On a hand truck with folding tracks, a small ladder-shaped latch slides along the track rails and tilts by 9 degrees into notches at either end of its travel. Two tubular rungs, 15.9 mm across, lie 50 mm apart and need a side member at each end, 3,000 a year in all; 7.94 mm pins slide out through these members, in line with the rungs. Between a rung's end and the neighbouring prop there is 7.5 mm, of which a spacer takes 2.5, and up to 223 N passes from one pin to the other along the member when one side carries everything.

The side member is a flat link, laser-cut from 4.76 mm 6061-T6 plate. That thickness uses the 5 mm left beside the spacer and still lets the latch turn freely.

Its ends are rounded about the two pin axes, 50 mm apart, so no corner swings out as the latch tilts. At 17 mm it is just wider than the rungs, which are welded to its inner face.

The pin holes are 8.1 mm, for 0.16 mm of sliding clearance. They are drilled after welding, straight on into the rungs, because weld heat would pull holes made earlier out of line and the pins would bind. Beside each hole 4.45 mm of metal remains: 223 ÷ (2 × 4.45 × 4.76) = 5 MPa. Strength therefore doesn't set the width; the rungs do. Tumbling takes the sharp edges off, since hands work this latch.

The model, in FreeCAD:

```python
"""Latch plate."""

import FreeCAD as App
import Part
from FreeCAD import Vector

PLATE_5 = 4.76
LATCH_L = 50
LATCH_W = 17
PIN_HOLE = 8.1

r = LATCH_W / 2
outline = Part.Wire([
    Part.Arc(Vector(-r, 0, 0), Vector(0, -r, 0), Vector(r, 0, 0)).toShape(),
    Part.LineSegment(Vector(r, 0, 0), Vector(r, LATCH_L, 0)).toShape(),
    Part.Arc(Vector(r, LATCH_L, 0), Vector(0, LATCH_L + r, 0), Vector(-r, LATCH_L, 0)).toShape(),
    Part.LineSegment(Vector(-r, LATCH_L, 0), Vector(-r, 0, 0)).toShape()])
thickness = PLATE_5
holes = [(0, 0, PIN_HOLE), (0, LATCH_L, PIN_HOLE)]

piece = Part.Face(outline).extrude(Vector(0, 0, thickness))
for x, y, d in holes:
    piece = piece.cut(Part.makeCylinder(d / 2, thickness + 2, Vector(x, y, -1)))

result = piece
Part.show(result)
```
